Technicians change this robot's battery from the front, through the opening left when a curved skirt comes off. The pack needs a carrier that slides out with it.

Measured from the centre of the floor plate's top, with y to the rear:
- Pack 150 wide, 170 long, 4.8 kg, centred on the datum, on a foam pad whose rim is 25 mm wide.
- Two hold-down straps end in feet with M5 screws at (±48, ±97); each foot is 2 mm thick and its screw 8 mm long.
- At the rear a fixed keeper, 50 mm wide, has its front face at y 95.3. Its lip starts at y 87, 8.3 mm above the plate.
- At the front the plate has M6 threads at (±22, -215).
- Room: rubber aprons from x ±82, two cable clips on the plate from x -76.5 at y ±52, skirt inside radius 248.5.
- Jolts of 3 g; damp air.
- Twenty a year.

Everything here lies in one plane, so a flat plate does the job: laser-cut 5052 aluminium, then chamfered, drilled and tapped, with no bends. The keeper's lip allows 8.3 mm, and I use 8. After the strap's foot, the M5 screws still have 6 mm of thread in it.

The body is 150 by 214 mm. A notch 50.6 mm wide at the rear takes the keeper with 0.3 mm each side, and its corners are chamfered 3 mm to find it. At the front a tongue 76 mm wide runs out to y -228, because the plate's threads lie close to the skirt, where a key reaches them easily. A 50 × 30 mm hole in the tongue is the handle. The laser leaves its edges and the outline's square, and sharp to fingers that pull and carry over 5 kg by them, so every laser-cut edge has a 0.5 mm chamfer, top and bottom.

Under the pack only the pad's rim needs support, so a 100 × 116 mm window comes out. That saves 0.25 kg and leaves about 0.6 kg.

CAD program (FreeCAD, mm):

```python
"""Battery drawer. Carries pack and straps. With the front skirt off and its two screws out, it slides from under the keeper and out at the front."""

import FreeCAD as App
import Part
from FreeCAD import Vector


def corners(x, y, middle=(0, 0)):
    return [(middle[0] + i * x, middle[1] + j * y) for j in (-1, 1) for i in (-1, 1)]


CLEAR = {3: 3.4, 4: 4.5, 5: 5.5, 6: 6.6, 8: 9}
BATTERY_W = 150
BATTERY_L = 170
PAD_RIM = 25
STRAP_X = 48
STRAP_FOOT = 22
STRAP_HOLE = 12
STRAP_SCREWS = corners(STRAP_X, BATTERY_L / 2 + STRAP_HOLE)
DRAWER_T, DRAWER_TONGUE, DRAWER_GRIP, DRAWER_SCREWS = 8, (76, 228), (50, 30, -185), [(-22, -215), (22, -215)]  # tongue: width, reach; grip: size and place
DRAWER_EDGE = 0.5  # chamfer on the laser-cut edges: fingers pull and carry by them
KEEPER_W = 50
KEEPER_Y = 95
KEEPER_PLAY = 0.3


def through(shape, *groups):
    """Through holes: each group gives the places for its diameters."""
    holes = [
        Part.makeCylinder(d / 2, DRAWER_T + 2, Vector(x, y, -1))
        for group in groups
        for d, places in group.items()
        for x, y in places
    ]
    return shape.cut(holes)


def rounded_plate(width, length, radius, y=0):
    """Plate of the drawer's thickness with rounded corners, centred on (0, y)."""
    plate = Part.makeBox(width, length, DRAWER_T, Vector(-width / 2, y - length / 2, 0))
    upright = [e for e in plate.Edges if abs(e.CenterOfMass.z - DRAWER_T / 2) < 0.01]
    return plate.makeFillet(radius, upright)


drawer = rounded_plate(BATTERY_W, BATTERY_L + 2 * STRAP_FOOT, 6)
drawer = drawer.fuse(rounded_plate(*DRAWER_TONGUE, 6, -DRAWER_TONGUE[1] / 2)).removeSplitter()

# notch for the keeper, with a lead-in at its mouth
notch_w = KEEPER_W + 2 * KEEPER_PLAY
drawer = drawer.cut(Part.makeBox(notch_w, 2 * STRAP_FOOT, DRAWER_T, Vector(-notch_w / 2, KEEPER_Y, 0)))
back = BATTERY_L / 2 + STRAP_FOOT
mouth = [
    e for e in drawer.Edges
    if abs(e.CenterOfMass.z - DRAWER_T / 2) < 0.01
    and abs(e.CenterOfMass.y - back) < 0.01
    and abs(e.CenterOfMass.x) < KEEPER_W
]
drawer = drawer.makeChamfer(3, mouth)

drawer = drawer.cut(rounded_plate(BATTERY_W - 2 * PAD_RIM, BATTERY_L - 4 - 2 * PAD_RIM, 8))
drawer = drawer.cut(rounded_plate(*DRAWER_GRIP[:2], 8, DRAWER_GRIP[2]))

# all edges of the top and bottom faces
rims = [e for e in drawer.Edges if abs(e.CenterOfMass.z - DRAWER_T / 2) > DRAWER_T / 4]
drawer = drawer.makeChamfer(DRAWER_EDGE, rims)
drawer = through(drawer, {5: STRAP_SCREWS, CLEAR[6]: DRAWER_SCREWS})

result = drawer
Part.show(result)
```
